- Holds the far end of an air cylinder that works a crank on an exhaust valve's shaft.
- Datum: the shaft's axis on a flat machined pad; x points away from the cylinder's anchor.
- Two M8 screws enter the pad at (−13.5, 16.6) and (18.7, −10.4).
- The 13.8 mm shaft passes through at (0, 0). Round it an 18 mm bushing, flush with the pad, must be kept from rising.
- The cylinder's anchor stands at (−221, 12.5) on an M8 screw from below. The cylinder's axis is 27.5 mm above the pad.
- A stop post with an 8 mm tenon is welded in at (−26.3, 2.9).
- Load: 0.8 kN along the cylinder, away from the shaft, plus engine vibration from 30 to 160 Hz.
- Road salt and heat from the casting.
- Quantity: 1,500 a year.

A long arm with a cylinder on it has to be stiff, so the bracket is a channel. It is laser cut from 4.76 mm S355, bent twice and zinc plated after the post is welded in. The flanges make it 18 mm deep. At the 38 mm wide tail that is about 20 times as stiff as a flat strip.

The sides open by 9 degrees each toward the pad, where the moment is carried into the two screws. The flanges run out beside the pad and clear of it, so the deck lies flat on it. There the load gives 0.8 kN × 25 mm = 20 N m on a section 82 mm wide, or about 65 MPa.

The shaft's hole is 16 mm: it clears the shaft and covers the bushing's edge. Vibration remains the risk. I estimate that bracket and cylinder ring at 90 to 105 Hz, inside the engine's range, so they must be shaken before release.

The model, in CadQuery:

```python
"""Bracket."""

import math

import cadquery as cq

PAD_SCREWS = [(-21, 4), (21, 4)]  # a socket clears the stop post and its weld
HEADING, BRACKET_T, BEND_R, FLANGE_H, TAPER = 40, 4.76, 7, 18, 9
TAIL_X, TAIL_HALF, CHANNEL_L, FADE_L, RUNOUT_L, TAIL_ROUND = -231, 19, 202, 13, 12, 6
NOSE = [(21, -31), (32, 0), (24, 36)]
ANCHOR, SPARE_HOLE, BOLT_HOLE = (-221, 12.5), (-15, -15), 8.4
CRANK_ANGLE = 142
CRANK_W = 15
POST_D = 12.7
POST_ALONG = 22.5
POST_TENON = 8


def turned(x, y, angle):
    a = math.radians(angle)
    return x * math.cos(a) - y * math.sin(a), x * math.sin(a) + y * math.cos(a)


POST_AT = turned(POST_ALONG, (CRANK_W + POST_D) / 2, CRANK_ANGLE)


def bend_frame(side):
    """X along a bend, from the tail; the origin lies under the deck where the bend begins."""
    return cq.Location((TAIL_X, ANCHOR[1] + side * (TAIL_HALF - BEND_R - BRACKET_T), 0), (0, 0, side * TAPER))


def make_flange():
    """The far flange with its bend, in its bend frame; it fades into the deck at the wide end."""
    R, end = BEND_R + BRACKET_T, CHANNEL_L + FADE_L
    c = math.sqrt(0.5)
    bend = (
        cq.Workplane("YZ", origin=(0, 0, -BEND_R))
        .moveTo(0, BEND_R)
        .lineTo(0, R)
        .threePointArc((R * c, R * c), (R, 0))
        .lineTo(BEND_R, 0)
        .threePointArc((BEND_R * c, BEND_R * c), (0, BEND_R))
        .close()
        .extrude(end + RUNOUT_L)
    )
    runout = (
        cq.Workplane("YZ", origin=(end, 0, -BEND_R))
        .polyline([(1, 0), (R + 3, 0), (R + 3, -R - 3), (-R - 3, -R - 3), (-R - 3, -1), (1, -1)])
        .close()
        .twistExtrude(RUNOUT_L, 90)
    )
    web = (
        cq.Workplane("XZ", origin=(0, R, 0))
        .polyline([(0, -BEND_R), (0, BRACKET_T - FLANGE_H), (CHANNEL_L, BRACKET_T - FLANGE_H), (end, -BEND_R)])
        .close()
        .extrude(BRACKET_T)
        .edges("|Y").edges("<Z")
        .fillet(TAIL_ROUND)
    )
    return bend.cut(runout).union(web)


DECK_HOLES = [(0, 0, 16), (*ANCHOR, BOLT_HOLE), (*POST_AT, POST_TENON + 0.4), (*SPARE_HOLE, 8),
              *[(*turned(x, y, -HEADING), BOLT_HOLE) for x, y in PAD_SCREWS]]


def make_deck():
    near, far = [[(bend_frame(side) * cq.Location((x, 0, 0))).toTuple()[0][:2] for x in (0, CHANNEL_L + FADE_L + RUNOUT_L)] for side in (-1, 1)]
    deck = (
        cq.Workplane("XY")
        .polyline([*near, *NOSE, *far[::-1]])
        .close()
        .extrude(BRACKET_T)
        .edges("|Z").filter(lambda e: e.Center().x > 10)
        .fillet(12)
    )
    for x, y, d in DECK_HOLES:
        deck = deck.cut(cq.Workplane("XY").moveTo(x, y).circle(d / 2).extrude(BRACKET_T))
    return deck


flange = cq.Workplane(obj=make_flange().val().moved(bend_frame(1)))

result = make_deck().union(flange).union(flange.mirror("XZ", (0, ANCHOR[1], 0)))
```
